Two battery packs of 3.6 kg each stand side by side on a drone's equipment tray, and a strap near each end has to hold them down and stop them sliding lengthwise through a 2 g bump, about 141 N. Measured from the tray's top and the packs' common middle, the pair with its 2 mm foam end caps is 164 mm wide, 134 high and 194 long. M4 nuts in the tray wait 91 mm to each side and 80 mm fore and aft, between tray lips 205 mm apart. Power plugs leave one end of the packs with their tops 110 mm up and must come off by hand with the straps in place; 80 straps a year.

One strap has to hold in two directions, so it is a bridge with two toes. All come from one piece of 1.5 mm 5052 sheet, laser cut and bent: toes first, then feet, then shoulders.

The bridge is 20 mm wide. Inside, it measures 164.4 mm across, just clear of the foam, but only 133.4 mm high. Tightening the feet therefore squeezes the foam by 0.6 mm and takes out rattle.

The lowest part of each leg runs on past the packs' end and turns in across it as a toe, 20 mm high and 16 mm long. The sliding load goes straight into the toes instead of relying on friction. They end 24 mm up, well below the plugs, so these can be pulled without removing the strap; the strap itself lifts off only once they are out. The feet have 4.5 mm holes for M4 and stop short of the tray's lips.

A hook from the bridge over the packs' ends would catch the sliding load too high: 141 N some 126 mm up tips each foot with 8.9 N·m about an edge only 10 mm from its screw, and the resulting pull of 890 N bends a 1 mm sheet at over 500 MPa, where 5052-H32 yields at about 190. The toes catch it near the tray. Each takes 71 N, at most 14 mm up, so its foot is tipped with only 1.0 N·m, pulls at the screw with 99 N and bends at about 106 MPa. The toe itself, loaded 12 mm from the leg, bends at about 113 MPa. In 1 mm sheet both would see about 250 MPa, hence the 1.5 mm.

Each toe also turns its foot about the screw with 1.4 N·m. An M4 tightened to 2 kN holds 2.4 N·m by friction above and below the foot.

The far strap keeps the packs from tipping over the toes. Even without the packs' weight, 141 N at mid-height, 67 mm up, pulls that strap, 177 mm from the toes, with only 53 N, and bends its feet at under 30 MPa.

The model, in FreeCAD:

```python
"""Battery strap. It holds both packs down, and its toes keep them from sliding.

The origin is on the tray's top, midway between the two screw holes and 80 mm from the packs' middle; +Y points to the near end of the packs.
"""

import FreeCAD as App
import Part
from FreeCAD import Vector

BOTH = (1, -1)
CLEAR = {3: 3.4, 4: 4.5, 5: 5.5, 6: 6.6}
BATTERY = (78, 190, 130)
PAD_T = 2
PAD_SQUEEZE = 0.6
STRAP_W, STRAP_T, STRAP_R, BATTERY_SCREW_X, BATTERY_STRAP_Y = 20, 1.5, 1.5, 91, 80
STRAP_TOE = (16, 20, 14)  # length across the pack's end, height, and its middle over the tray: just above the foot's bend


def bent_section(line, thickness, radius):
    """The section, in XY, of a sheet whose middle follows line, bent at each right-angled corner to the inner radius."""
    points = [Vector(x, y, 0) for x, y in line]
    ways = [(q - p).normalize() for p, q in zip(points, points[1:])]
    middle = radius + thickness / 2
    first = Vector(-ways[0].y, ways[0].x, 0) * (thickness / 2)
    last = Vector(-ways[-1].y, ways[-1].x, 0) * (thickness / 2)
    sides = []
    for side in BOTH:
        edges = []
        start = points[0] + first * side
        for corner, a, b in zip(points[1:-1], ways, ways[1:]):
            turn = a.cross(b).z  # 1 to the left, -1 to the right
            r = middle - side * turn * thickness / 2
            center = corner + (b - a) * middle
            bend_start, bend_end = center - b * r, center + a * r
            edges.append(Part.LineSegment(start, bend_start).toShape())
            edges.append(Part.Arc(bend_start, center + (a - b).normalize() * r, bend_end).toShape())
            start = bend_end
        edges.append(Part.LineSegment(start, points[-1] + last * side).toShape())
        sides.append(edges)
    left, right = sides
    start_cap = Part.LineSegment(points[0] - first, points[0] + first).toShape()
    end_cap = Part.LineSegment(points[-1] + last, points[-1] - last).toShape()
    return Part.Face(Part.Wire([*left, end_cap, *right[::-1], start_cap]))


def strap_line(width, height, screw_x):
    side = [(screw_x + 7, STRAP_T / 2), ((width + STRAP_T) / 2, STRAP_T / 2), ((width + STRAP_T) / 2, height + STRAP_T / 2)]
    return [*[(-x, z) for x, z in side], *side[::-1]]


BATTERY_STRAP = (2 * BATTERY[0] + 4 * PAD_T + 0.4, BATTERY[2] + 2 * PAD_T - PAD_SQUEEZE, BATTERY_SCREW_X, CLEAR[4])  # width, height, screws, hole
LEG_X, TOE_Y = (BATTERY_STRAP[0] + STRAP_T) / 2, BATTERY[1] / 2 - BATTERY_STRAP_Y + PAD_T + STRAP_T / 2
TOE_LINE = [(LEG_X, 0), (LEG_X, TOE_Y), (BATTERY_STRAP[0] / 2 - STRAP_TOE[0], TOE_Y)]  # seen from above


def make_strap(width, height, screw_x, hole):
    strap = bent_section(strap_line(width, height, screw_x), STRAP_T, STRAP_R).extrude(Vector(0, 0, STRAP_W))
    strap.Placement = App.Placement(Vector(0, STRAP_W / 2, 0), App.Rotation(Vector(1, 0, 0), 90))
    for s in BOTH:
        strap = strap.cut(Part.makeCylinder(hole / 2, STRAP_T, Vector(s * screw_x, 0, 0)))
    return strap


strap = make_strap(*BATTERY_STRAP)
for s in BOTH:
    toe = bent_section([(s * x, y) for x, y in TOE_LINE], STRAP_T, STRAP_R).extrude(Vector(0, 0, STRAP_TOE[1]))
    toe.translate(Vector(0, 0, STRAP_TOE[2] - STRAP_TOE[1] / 2))
    strap = strap.fuse(toe)

result = strap.removeSplitter()
Part.show(result)
```
